Cables pass up the middle of a hollow reducer and must be kept from its gears and grease. Design the tube that lines it. The same tube serves the robot's base and its turntable, 600 a year in all.

Datum is the end face of the reducer's carrier, to which the tube is fixed; heights run into the reducer. The carrier's bore is 57 mm there. Above it a gear with a 58 mm bore spins round the tube at up to 760 rpm. A lip seal 55 × 72 × 8 runs on the tube, at 116 to 124 mm in one place and at 122 to 130 mm in the other, at up to 24 rpm. Nothing may stand higher than 134 mm. Outside the end face the base has a recess 72 mm across and 4 mm deep, which should centre the tube. In the turntable a 72 mm hole through a 3 mm laminate plate does so, with a room 80 mm across and 4 mm deep behind it. A plastic liner of 50 mm outside diameter goes inside. The joint to the carrier must hold grease; its only load is the seal's drag.

Seal and liner leave a wall of 2.5 mm between 55 and 50 mm, so the tube is turned from thick-walled C45 rather than built up. Centring rim and bore are cut in one chucking. The track is turned with them and ground after hardening, with the tube held by its bore, so that all three run true to each other.

A flange at the foot, 71.94 mm across, centres in the 72 mm recess. It is 3.8 mm thick and stays 0.2 mm off the recess's floor, so that it seats on the carrier alone. Adhesive between flange and carrier both holds and seals it, which is enough against a seal's drag and needs no screws in so narrow a ring.

The tube reaches 133 mm past the carrier's face. One length therefore covers both seal positions, with 3 mm beyond the higher one. The track is induction-hardened and plunge-ground, as a lip would wear a groove in soft steel. The spinning gear has 1.5 mm of air all round. The foot is chamfered 1 mm. At the other end, which meets the seal's lip head-on, such a chamfer would leave the tube 53 mm across, where a 55 mm shaft should start at about 51 mm, so it could fold or cut the lip. The outside of that end therefore tapers to 51 mm over the last 5 mm, at 22°. The taper begins at 128 mm, clear of the higher lip, which runs at about 124 mm. The bore's chamfer there is only 0.2 mm, which leaves a rim of 0.3 mm; the plastic liner can be squeezed a little to start it in.

CAD program (CadQuery, mm):

```python
"""Cable tube. z = 0 is the floor of the base's recess; the carrier's end face, from which the brief measures, lies at z = 4."""

import cadquery as cq

PLAY = 0.06

TUBE_D, TUBE_BORE, TUBE_FLANGE, TUBE_FLANGE_T, TUBE_L, TUBE_AIR = 55, 50, 72, 4, 137, 0.2  # the flange is bonded to the carrier and stays off the floor of its recess
TUBE_TIP, TUBE_TAPER, TIP_BREAK = 51, 5, 0.2  # the end that opens the seal's lip: diameter, length of its taper, chamfer of its bore
EDGE = 1  # chamfer of the flange's edges and of the bore's mouth

flange_r = (TUBE_FLANGE - PLAY) / 2
tube_r, bore_r, tip_r = TUBE_D / 2, TUBE_BORE / 2, TUBE_TIP / 2

CABLE_TUBE = [
    (bore_r + EDGE, TUBE_AIR),
    (flange_r - EDGE, TUBE_AIR),
    (flange_r, TUBE_AIR + EDGE),
    (flange_r, TUBE_FLANGE_T - EDGE),
    (flange_r - EDGE, TUBE_FLANGE_T),
    (tube_r, TUBE_FLANGE_T),
    (tube_r, TUBE_L - TUBE_TAPER),
    (tip_r, TUBE_L),
    (bore_r + TIP_BREAK, TUBE_L),
    (bore_r, TUBE_L - TIP_BREAK),
    (bore_r, TUBE_AIR + EDGE),
]

result = cq.Workplane("XZ").polyline(CABLE_TUBE).close().revolve(360, (0, 0, 0), (0, 1, 0))
```
